Please design the lid for the cable well on top of a robot's turning base. Four motor leads come up through the well and leave here; the lid must keep forging scale and water spray out.

The well's mouth is 65 mm across. Round it is a flat machined face 92 mm across, with four M4 threads, 8 mm deep, on a 74 mm circle. Nothing may stand outside that 92 mm face, because the base's own casting and a motor rise beside it.

The leads pass two bought cable glands, each for one 9 mm and one 6 mm lead. A gland has an M25 × 1.5 thread 8 mm long and a hexagon of 29 mm across flats, and is tightened from above. The lid carries no load except the pull of the leads. We build 300 robots a year, one lid each.

A flat disc does the job. I make it 86 mm across, which covers the 65 mm mouth with a 10.5 mm land and stays 3 mm inside the machined face.

The glands decide the thickness: 6 mm of steel gives four turns of M25 × 1.5 thread, so no nuts are needed inside the well. They sit 17.5 mm either side of the centre. Their threads then stay 2.5 mm inside the mouth, and the hexagons clear each other even corner to corner.

Four 4.5 mm holes take the M4 screws, at 45° to the line of the glands. Liquid gasket seals the land.

S235 sheet is laser-cut, drilled and tapped, then tumbled to break the edges and painted. It needs no tooling.

The model, in FreeCAD:

```python
"""Well lid. z is the well's axis, counted up from the floor under the robot: the lid's underside lies on the machined face at z = 376. The glands stand along x."""

import math
import FreeCAD as App
import Part
from FreeCAD import Vector


def ring(d, n, start=0):
    """n places on a bolt circle."""
    turns = [math.radians(start + 360 * k / n) for k in range(n)]
    return [(d / 2 * math.cos(t), d / 2 * math.sin(t)) for t in turns]


CLEAR = {3: 3.4, 4: 4.5, 5: 5.5, 6: 6.6, 8: 9, 10: 11, 12: 13.5, 16: 18}
LID_D, LID_T, LID_Z = 86, 6, 376  # closes the cable well, on liquid gasket
LID_HOLES = ring(74, 4, 45)
LID_GLANDS = [(-17.5, 0), (17.5, 0)]
GLAND_D = 25


def rod(d, start, end, at=(0, 0)):
    """A cylinder along z."""
    return Part.makeCylinder(d / 2, end - start, Vector(at[0], at[1], start))


lid = rod(LID_D, LID_Z, LID_Z + LID_T)
holes = [rod(CLEAR[4], LID_Z - 1, LID_Z + LID_T + 1, p) for p in LID_HOLES]
holes += [rod(GLAND_D, LID_Z - 1, LID_Z + LID_T + 1, p) for p in LID_GLANDS]
lid = lid.cut(holes)

result = lid
Part.show(result)
```
